- Front half of the skin round a wafer robot's eight-sided column. It comes off forward at each half-yearly service.
- Datum: turning axis and deck; x right, y rear, z up.
- Frame inside: 247 mm across flats, corners cut 35 mm. Base top at z 15; the top plate's lip, 250 mm across, starts at z 507.5.
- M3 threads behind it at y −123.5: top plate (±75, z 502.5), utility box ears (±52.5, z 116).
- The utility box, 95 mm wide, z 20 to 181, stands out through it.
- Side posts: outer faces at x ±123.5. Strips clamp the cover's edges there, with screws up to M5 at y 0, z 60, 280 and 490. The rear cover starts at y 0.5.
- Deck bolts at (±116.5, −116.5).
- Handling loads only; class 1 air, wiped with alcohol.
- 300 a year.

One sheet covers the front, both corner facets and half of each side, so the only seams lie on the side posts, under the strips. Four 45° bends make the form and stiffen it, so 1.5 mm is enough and the cover weighs about 0.83 kg.

The sheet is laser cut 5052, which takes the 1.5 mm inside radius; 6061-T6 could crack there.

It stands 0.5 mm above the base and ends 0.3 mm below the top plate's lip, so it never carries the frame. The window leaves 0.75 mm beside the utility box and 3 mm above it. It runs out at the lower edge, because the box's underside is only 4.5 mm above that edge: with a 3 mm gap there too, a 1.5 mm ribbon of sheet would remain.

Half-round notches in the side edges clear the strips' screws and are open to the rear, so the cover draws straight off forward. The feet of the facets are notched 10 mm high beside the deck bolts.

The model, in build123d:

```python
"""Front cover. Its lower edge is z = 0, which lies 15.5 mm above the deck."""

import math
from build123d import *

SHEET = 1.5
BEND_R = 1.5
CLEAR = {2: 2.4, 2.5: 2.9, 3: 3.4, 4: 4.5, 5: 5.5, 6: 6.6, 8: 9}


def grid(xs, ys):
    return [(x, y) for x in xs for y in ys]


def both(*sizes):
    return [side * size for size in sizes for side in (-1, 1)]


WIDTH, CORNER, HEIGHT = 250, 36, 510
HALF = WIDTH / 2
INSIDE = HALF - SHEET
BASE_T = 15
TOP_LIP = 2.5
COVER_Z0, COVER_Z1 = BASE_T + 0.5, HEIGHT - TOP_LIP - 0.3
NOTCH_X, NOTCH_Y, NOTCH_H = 104, 86, 10
COVER_SCREW_X, COVER_SCREW_Z, COVER_LOW_Z = 75, 502.5, 60
STRIP_SCREW_Z = 490
STRIP_FLUSH_Z, SEAM_NOTCH = [COVER_LOW_Z, 280], 7
SEAM_NOTCH_Z = [z - COVER_Z0 for z in (*STRIP_FLUSH_Z, STRIP_SCREW_Z)]
BOX_W = 95
BOX_Z1 = 181
BOX_GAP_X, BOX_GAP_Z = 0.75, 3
BOX_SCREWS = grid(both(52.5), [116])
UP = (0, 0, 0)
DOWN = (180, 0, 0)
FRONT = (90, 0, 0)
REAR = (-90, 0, 0)
RIGHT = (0, 90, 0)
UNDER = (Align.CENTER, Align.CENTER, Align.MAX)
CUT = Mode.SUBTRACT


def spots(points, level, way=UP):
    """Places on the face at level that looks that way; points are its two other coordinates."""
    axis = 2 if way in (UP, DOWN) else 1 if way in (FRONT, REAR) else 0
    return [Location((*p[:axis], level, *p[axis:]), way) for p in points]


def drill(places, d, depth, point=False):
    with Locations(*places):
        Cylinder(d / 2, depth, align=UNDER, mode=CUT)
        if point:
            with Locations((0, 0, -depth)):
                Cone(0, d / 2, 0.3 * d, align=UNDER, mode=CUT)


def layer(sketch, z0, z1, mode=Mode.ADD):
    extrude(Pos(0, 0, z0) * sketch, z1 - z0, dir=(0, 0, 1), mode=mode)


def block(xs, ys, zs, mode=Mode.ADD):
    with Locations((sum(xs) / 2, sum(ys) / 2, sum(zs) / 2)):
        Box(xs[1] - xs[0], ys[1] - ys[0], zs[1] - zs[0], mode=mode)


def folded(points):
    """The section of bent sheet, from the corners of its middle line."""
    with BuildSketch() as shape:
        with BuildLine():
            FilletPolyline(*points, radius=BEND_R + SHEET / 2)
        trace(line_width=SHEET)
    return shape.sketch


COVER_MID, COVER_FLAT = HALF - SHEET / 2, HALF - CORNER - SHEET / 2 * math.tan(math.radians(22.5))
COVER_RIGHT = [(COVER_FLAT, -COVER_MID), (COVER_MID, -COVER_FLAT), (COVER_MID, -0.5)]
COVER_LINE = [(-x, y) for x, y in reversed(COVER_RIGHT)] + COVER_RIGHT
COVER_WINDOW = (BOX_W + 2 * BOX_GAP_X, BOX_Z1 + BOX_GAP_Z - COVER_Z0)
FRONT_COVER_SCREWS = grid(both(COVER_SCREW_X), [COVER_SCREW_Z]) + BOX_SCREWS
screws = FRONT_COVER_SCREWS
window = True

notch_y = NOTCH_X - COVER_FLAT - COVER_MID
with BuildPart() as skin:
    layer(folded(COVER_LINE), NOTCH_H, COVER_Z1 - COVER_Z0)
    layer(folded([(-NOTCH_X, notch_y), *COVER_LINE[2:4], (NOTCH_X, notch_y)]), 0, NOTCH_H)
    for side in (-1, 1):
        block(sorted((side * INSIDE, side * HALF)), (-NOTCH_Y, COVER_RIGHT[-1][1]), (0, NOTCH_H))
    if window:
        block(both(COVER_WINDOW[0] / 2), (-HALF, 0), (0, COVER_WINDOW[1]), CUT)
    drill(spots([(x, z - COVER_Z0) for x, z in screws], -HALF, FRONT), CLEAR[3], SHEET)
    drill(spots(grid([0], SEAM_NOTCH_Z), HALF, RIGHT), SEAM_NOTCH, WIDTH)  # round the strips' screws

result = skin.part
```
